Ten of these run round in a peristaltic rotor, 3,000 a year, and each presses eight silicone tubes shut along a 68 mm row. It turns in two plain bushes of 3.03 bore and 4.75 length whose collars face each other 67.3 apart, on an axis 16 mm from the rotor's centre, and must reach out to 20 mm. The tubes push with 56 N in all, or about 112 N at the tightest setting, rotor speed is up to 170 rpm, and buffer from a split tube may wet it; at assembly all ten must find their second bushes together.

Reaching from 16 to 20 mm makes the roller 8 mm thick. I turn it from ground 304 bar in a collet: the bar's own surface runs on the tubes, and only the ends are cut. Stainless stands the buffer.

All eight tubes need the same squeeze, so the roller must stay straight. With 112 N spread over a 72 mm span, an 8 mm bar bends about 0.014 mm, which is little beside a tube wall.

The body is 66.9 long, 0.2 mm short of the collar at each end. The journals are 2.97 mm, 0.06 under the bushes' bore. At their root, 56 N x 2.4 mm over 2.57 mm³ gives about 52 MPa.

Each journal is 4.8 long and its last 0.8 mm is tapered to a point of 1.4 mm. That lets ten upright rollers enter the second flange at once.

The part in CadQuery (millimetres):

```python
"""Roller."""

import cadquery as cq

CHANNELS = 8
CARTRIDGE_PITCH = 8.5
STACK = CHANNELS * CARTRIDGE_PITCH
ROLLER_D = 8
JOURNAL_D = 2.97
JOURNAL_L = 4.8
JOURNAL_LEAD = 0.8
BUSH = (3, 4.5, 7.5, 0.75)  # bore, outside, collar, collar's thickness
FLANGE_FACE = STACK / 2 + 0.4
ROLLER_L = 2 * (FLANGE_FACE - BUSH[3] - 0.2)


def turned(profile):
    """Revolves (radius, z) corners about z."""
    return cq.Workplane("XZ").polyline(profile).close().revolve(360, (0, 0), (0, 1))


def roller_half():
    r, pin, end = ROLLER_D / 2, JOURNAL_D / 2, ROLLER_L / 2
    return [
        (r, end - 0.3),
        (r - 0.3, end),
        (pin, end),
        (pin, end + JOURNAL_L - JOURNAL_LEAD),
        (pin - JOURNAL_LEAD, end + JOURNAL_L),
    ]


def make_roller():
    half = roller_half() + [(0, ROLLER_L / 2 + JOURNAL_L)]
    return turned([(r, -z) for r, z in half[::-1]] + half)


result = make_roller()
```
